Two elevators, one each side of an aircraft's nose, must move as one. Design the shaft between them. Positions are y from the centre line, along the hinge.

- Plain nylon bearings of 3.1 bore run from about y ±43 to ±53.
- The elevators start at y ±54. Each has a glued socket, 3.2 across and 24.2 deep, with a flat 1.1 below its axis.
- A lever of 3.1 bore sits between y -12 and -19. Its M3 set screw is at y -15.5 and comes from below.

The lever's pushrod pulls with up to 20 N at y -9, 18 from the axis. The torque reaches 0.33 N m, at 20 degrees of travel. The shaft swings 15 degrees one way and 20 the other. It is pushed in from one side through the lever; bearings and elevators then slide over its two ends. It gets damp. 40 a year.

Everything has to slide over this shaft, so it is a plain 3 mm rod, 156 long, with chamfered ends and no shoulder.

Flats 0.5 deep key both elevators, and a third, 6 long, takes the lever's set screw. All three face the same way and are milled in one set-up; any twist between them would leave the elevators out of line.

The lever's flat is the weak place. The pushrod bends the shaft between its bearings by about 0.42 N m there. Counting only the 2.5 mm circle left inside the flat, bending gives 274 MPa and torsion 108 MPa, or about 330 MPa together. Soft stainless could yield. I use 420 bar that is bought quenched and tempered, with a yield of 500 MPa. It needs no heat treatment afterwards, so the rod stays straight.

The part in build123d (millimetres):

```python
"""Elevator joiner. Its z is the brief's y, from the centre line; the flats face +x, which is down in the aircraft."""

from build123d import *

RUN = 0.3
CANARD = dict(x=55, sweep=0.06, chord=122, taper=0.23, thick=0.12, z=1)
ELEVATOR = dict(plan=CANARD, x=128, y=54, sweep=0, length=124, gap=0.8)
JOINER_D = 3
JOINER_KEY = 24
FLAT_DEPTH = 0.5
FLAT_L = 6
SERVO_TOP = 15
LEVER_H = 7
ELEVATOR_SERVO = (200, -27, 10)


def block(x0, x1, y0, y1, z0, z1):
    return Solid.make_box(abs(x1 - x0), abs(y1 - y0), abs(z1 - z0), Plane((min(x0, x1), min(y0, y1), min(z0, z1))))


LEVER_SCREW_Y = ELEVATOR_SERVO[1] + SERVO_TOP - LEVER_H / 2
JOINER_HALF = ELEVATOR["y"] + JOINER_KEY
JOINER_FLATS = [(-JOINER_HALF - 1, 1 - ELEVATOR["y"]), (LEVER_SCREW_Y - FLAT_L / 2, LEVER_SCREW_Y + FLAT_L / 2), (ELEVATOR["y"] - 1, JOINER_HALF + 1)]

with BuildPart() as joiner:
    Cylinder(JOINER_D / 2, 2 * JOINER_HALF)
    chamfer(joiner.edges().filter_by(GeomType.CIRCLE), RUN)
    add([block(JOINER_D / 2 - FLAT_DEPTH, JOINER_D, -JOINER_D, JOINER_D, a, b) for a, b in JOINER_FLATS], mode=Mode.SUBTRACT)

result = joiner.part
```
